Small planes of up to 100 g take off from a platform on a boat, and this part keeps them straight until they leave its front edge. The platform's surface is flat 4 mm foam board, too soft to hold screws. Measured aft from the front edge, a wooden block for the release gear begins at 463 mm. A channel on top of that block reaches forward to 447 mm, with its underside 26 mm above the surface. Sideways the plane pushes with no more than about 1 N. The part sits high on a light boat, so every gram there counts, and it gets wet. Make 20 a year.

A straight guide of constant section is a stock extrusion, so I saw it from 20 x 10 x 1 mm aluminium angle and leave it bare, as 6063 stands fresh water. The upright leg guides the plane. At 20 mm it passes under the overhanging channel with 6 mm to spare, so the guide can run right back to the block.

The 10 mm leg lies on the foam board and gives 4,560 mm² for adhesive, which spreads the load on a surface that can't take screws. The length is 456 mm, from the block to 7 mm short of the front edge.

A 1 N push at the top, carried by only 20 mm of length, is 20 N mm on 3.3 mm³, or 6 MPa. The 1 mm wall is therefore ample, and it holds the mass to 36 g.

CAD program (build123d, mm):

```python
"""Rail, drawn on end: x points up from the foam board, and z runs aft from the rail's front end.

RAIL_FRONT and PEDESTAL_Y (the wooden block) count aft from a line 295 mm behind the platform's front edge.
"""

from build123d import *

RAIL_H, RAIL_W, RAIL_T, RAIL_FRONT = 20, 10, 1, -288
PEDESTAL_Y = (168, 250)


def mid(span):
    return (span[0] + span[1]) / 2


def extent(span):
    return span[1] - span[0]


def patch(x, y, radius=0.0):
    """A rectangle between two pairs of limits."""
    with BuildSketch(mode=Mode.PRIVATE) as sketch:
        with Locations((mid(x), mid(y))):
            Rectangle(extent(x), extent(y))
        if radius:
            fillet(sketch.vertices(), radius)
    return sketch.sketch


RAIL_L = PEDESTAL_Y[0] - RAIL_FRONT

with BuildPart() as rail:
    with BuildSketch():
        add(patch((0, RAIL_H), (0, RAIL_T)))
        add(patch((0, RAIL_T), (0, RAIL_W)))
    extrude(amount=RAIL_L)

result = rail.part
```
